- Draws together the two jaws of a split brass clamp on a battery post.
- Datum: the outer face of the near jaw. The far jaw's outer face is 20 mm away, and both have a 6.4 mm hole.
- On the near jaw a straight shoulder, about 2 mm high, runs 5.3 mm from the hole's axis. The bolt must not turn, since the fitter has one spanner.
- Nut: M6 x 1, up to 8 mm high with its nylon insert, tightened to 6 N m on the far jaw.
- The bolt stays loose in both jaws so that they can spring open.
- Wet, salty under-bonnet air; 200,000 a year.

Six newton metres on M6 pulls hardest when the zinc flake is slick, with a nut factor of about 0.13: 6 / (0.13 x 0.006) = 7.7 kN. Over 20.1 mm² that is 380 MPa, well inside the 580 MPa proof stress of class 8.8, so 23MnB4 steel, hardened and coated with zinc flake, will do.

To hold itself, the bolt has a square head, 10 mm across and 4 mm high. Its flat lies 0.3 mm from the shoulder, while its rounded corners reach 6.4 mm from the axis and cannot pass. No second spanner or special washer is needed.

The shank is 30 mm long: 20 for the jaws and up to 8 for the nut, which leaves at least 2 mm past the nylon so that the insert grips full thread. Thread covers the last 23 mm and stops short of the head. The end is chamfered to start the nut.

The head is cold formed in two blows and trimmed square, and the thread is rolled, so hardly any steel is cut away.

The model, in build123d:

```python
"""Clamp bolt."""

from build123d import *

BOLT_D = 6
BOLT_L = 30
BOLT_THREAD = 23
HEAD_W, HEAD_H, HEAD_R = 10, 4, 1.5


def figure(*corners):
    """A polygon; a third number rounds its corner."""
    with BuildSketch(mode=Mode.PRIVATE) as outline:
        Polygon(*[c[:2] for c in corners], align=None)
        for u, v, r in (c for c in corners if len(c) == 3):
            fillet(outline.vertices().sort_by_distance((u, v, 0))[0], r)
    return outline.sketch


def bolt_shank(d):
    """Half section of the bolt under its head, with the thread at diameter d; it lies loose in both jaws"""
    return [(0, -BOLT_L), (d / 2 - 0.4, -BOLT_L), (d / 2, 0.6 - BOLT_L), (d / 2, BOLT_THREAD - BOLT_L + 1), (BOLT_D / 2, BOLT_THREAD - BOLT_L + 2), (BOLT_D / 2, 0)]


with BuildPart() as bolt:
    with BuildSketch():
        RectangleRounded(HEAD_W, HEAD_W, HEAD_R)
    extrude(amount=HEAD_H)
    revolve((Plane.XZ * figure(*bolt_shank(BOLT_D), (0, 0))).face())

result = bolt.part
```
